Three live charging strips sit on the front of a robot, on an insulator whose boss fills an opening of 56.4 x 46.4 mm in the plastic cover. Something behind the cover must clamp this stack together without joining the strips electrically.

Datum: the opening's centre on the cover's inner face. The strips lie level, at heights 16, 0 and -16. Each takes two M3 screws from behind, at x = ±12. From its middle a brass post, 6.6 mm thick, reaches 4 mm behind the cover. A cable lug is screwed to the post's end and must bear on brass alone.

The charger gives 29.2 V at 8 A. Docking pushes the stack against the cover's outside, so this piece only takes the pull of its six screws. The robot's bottom plate lies 32 mm below the centre. 60 a year.

The piece must insulate and clamp, and it is flat, so I laser cut it from 3 mm acetal sheet. No finish is needed inside the cover.

The thickness follows from the posts. They reach 4 mm behind the cover, so a 3 mm plate leaves 1 mm of brass standing out, and the lug is clamped on metal and not on plastic that creeps.

At 80 x 56 mm the plate laps the opening by 11.8 mm at the sides and 4.8 mm above and below. Its lower edge is 28 mm from the centre and clears the bottom plate by 4.

Six 3.4 mm holes pass the screws, and three 7 mm holes pass the posts with 0.2 mm all round. The corners are rounded to 4 mm.

The model, in FreeCAD:

```python
"""Contact backplate, drawn flat: y is the height, and the face at z = 3 bears on the cover."""

import FreeCAD as App
import Part
from FreeCAD import Vector

CLEARANCE = {3: 3.4, 4: 4.5, 5: 5.5, 6: 6.6, 8: 9}
CONTACT_PITCH = 16
CONTACT_SIZE = (38, 7, 9)
CONTACT_SCREW_X = 12
BACKPLATE = (80, 56, 3)


def pair(x, *rest):
    return [(x, *rest), (-x, *rest)]


def about(centres, offsets):
    return [(c[0] + o[0], c[1] + o[1]) for c in centres for o in offsets]


def bores(d, centres, depth):
    return [Part.makeCylinder(d / 2, depth, Vector(x, y, 0)) for x, y in centres]


def oblong(width, height, r, thickness):
    """A rounded oblong plate, centred on the origin and standing on z = 0."""
    box = Part.makeBox(width, height, thickness, Vector(-width / 2, -height / 2, 0))
    corners = [e for e in box.Edges if abs(e.CenterOfMass.z - thickness / 2) < 1e-6]
    return box.makeFillet(r, corners)


CONTACTS = [(0, k * CONTACT_PITCH) for k in (1, 0, -1)]
CONTACT_SCREWS = about(CONTACTS, pair(CONTACT_SCREW_X, 0))

plate = oblong(*BACKPLATE[:2], 4, BACKPLATE[2])
plate = plate.cut(bores(CLEARANCE[3], CONTACT_SCREWS, BACKPLATE[2]))
plate = plate.cut(bores(CONTACT_SIZE[1], CONTACTS, BACKPLATE[2]))

result = plate
Part.show(result)
```
